This gear sits on the crank's shaft and drives the first mesh of a classroom generator.

All distances run forward from the thrust washer behind it, which is 10 mm across.

- Shaft: 5 mm, plain, with a loose steel cross pin 2 mm across and 12 mm long at 3.5 mm. It is a standard ISO 2338 pin, whose length may be 11.5 to 12.5 mm. The pin goes in while the gear is pushed back; the gear then slides forward over it and must keep it from falling out.
- Mate: a pinion of glass-filled nylon with 8 teeth, module 0.8, 20°, shift 0.7 and tips 8.7 mm across. It lies from 0.8 to 8 mm, on an axis 19 mm away.
- A larger wheel blocks the space beyond 8 mm.

One turn of this gear must give 4.75 turns of the pinion. Worst torque is 0.85 N m, both ways. Greased, indoors; 50,000 a year.

A ratio of 4.75 on 8 teeth gives 38 teeth. With a profile shift of 0.15 they run at the 19 mm centres. Acetal suits the glass-filled mate, and moulding forms the teeth and the drive groove together.

A groove in the front face drops over the cross pin. It is 2.05 mm wide, 3.3 mm deep and 12.7 mm long, and its closed ends trap the pin. The length suits the longest standard pin, at 12.5 mm, with 0.2 mm to spare. With the same play on the nominal 12 mm, the groove would be 0.3 mm too short for that pin, and the gear wouldn't slide over it. The boss around the groove is 15.7 mm long. At 0.85 N m each half of the pin pushes with about 100 N over a length of 3.5 mm. The pin is round and the groove's wall flat, so they touch along a line and the pin beds in. At acetal's yield stress, about 65 MPa, a strip 0.44 mm wide carries the load, and the pin has then sunk only about 0.02 mm, which this drive can spare. The shortest pin, at 11.5 mm, can lie 0.6 mm off centre and bear over only 2.6 mm on one side; there it sinks about 0.05 mm, which the drive can spare too. Walls about 1.5 mm thick surround the groove.

The teeth are 5 mm wide. Between rim and hub both faces are cored down to a 2 mm web, which keeps the sections even and the teeth round as they cool. The hub, 8.4 mm across, stands 0.8 mm out at the back, so only it rubs on the washer. The bore is 5.05 mm.

The part in CadQuery (millimetres):

```python
"""Crank gear.

z = 0 is the front face, 5.8 mm forward of the thrust washer, and z runs back toward the washer.
GEAR_X and PIN_X are measured backward from the generator's nose; only their difference counts here.
"""

from math import acos, cos, pi, radians, sin, tan
import cadquery as cq

RUN = 0.2
SLIP = 0.1
# module, count, shift, tip_r
CRANK_WHEEL, STEP_PINION = (0.8, 38, 0.15, 16.4), (0.8, 8, 0.7, 4.35)
STEP_WHEEL, MOTOR_PINION = (0.5, 65, -0.5, 16.7), (0.5, 11, 0.5, 3.45)
PRESSURE_ANGLE, BACKLASH = 20, 0.1
AXLE_Z = -STEP_WHEEL[0] * (STEP_WHEEL[1] + MOTOR_PINION[1]) / 2
GEAR_X, GEAR_T, GEAR_HUB_D, GEAR_HUB_L = 66.8, 5, 8.4, 5.8
GEAR_WEB, GEAR_RIM_D = 2, 24.5  # cored on both faces
PIN_X, PIN_D, PIN_L, PIN_HOLE, PIN_WALL = 69.1, 2, 12.5, 2.05, 1.6  # cross pin, at its longest, and its groove
SHAFT_D = 5


def rod(d, z0, z1):
    return cq.Workplane("XY", origin=(0, 0, z0)).circle(d / 2).extrude(z1 - z0)


def gear_outline(gear, mate):
    """Involute teeth, one of them on +x, with roots that clear the mate's tips."""
    module, teeth, shift, tip_r = gear
    angle, pitch_r = radians(PRESSURE_ANGLE), module * teeth / 2
    base_r = pitch_r * cos(angle)
    root_r = -AXLE_Z - mate[3] - module / 4
    thick = module * (pi / 2 + 2 * shift * tan(angle)) - BACKLASH / 2
    fillet_r = root_r + module / 4  # the root is rounded below the mate's tips
    mid_r = (fillet_r + tip_r) / 2

    def polar(r, a):
        return r * cos(a), r * sin(a)

    def flank(r, side, tooth):
        roll = acos(base_r / r)
        half = thick / (2 * pitch_r) + tan(angle) - angle - tan(roll) + roll
        return polar(r, tooth * 2 * pi / teeth + side * half)

    outline = cq.Workplane("XY").moveTo(*flank(fillet_r, -1, 0))
    for k in range(teeth):
        tip = polar(tip_r, k * 2 * pi / teeth)
        root = polar(root_r, (k + 0.5) * 2 * pi / teeth)
        outline = (
            outline.threePointArc(flank(mid_r, -1, k), flank(tip_r, -1, k))
            .threePointArc(tip, flank(tip_r, 1, k))
            .threePointArc(flank(mid_r, 1, k), flank(fillet_r, 1, k))
            .threePointArc(root, flank(fillet_r, -1, k + 1))
        )
    return outline.close()


recess_depth = (GEAR_T - GEAR_WEB) / 2
pin_boss = (
    cq.Workplane("XY")
    .rect(PIN_D + 2 * PIN_WALL, PIN_L + 2 * PIN_WALL)
    .extrude(recess_depth)
    .edges("|Z")
    .fillet(PIN_WALL)
)
recess = (
    cq.Workplane("XY")
    .circle(GEAR_RIM_D / 2)
    .circle(GEAR_HUB_D / 2)
    .extrude(recess_depth)
    .cut(pin_boss)
)
pin_groove = cq.Workplane("XY").rect(PIN_HOLE, PIN_L + RUN).extrude(PIN_X - GEAR_X + PIN_D / 2)

gear = gear_outline(CRANK_WHEEL, STEP_PINION).extrude(GEAR_T)
for z in (0, (GEAR_T + GEAR_WEB) / 2):
    gear = gear.cut(recess.translate((0, 0, z)))
gear = (
    gear.union(rod(GEAR_HUB_D, GEAR_T, GEAR_HUB_L))
    .cut(rod(SHAFT_D + SLIP / 2, 0, GEAR_HUB_L))
    .cut(pin_groove)
)

result = gear
```
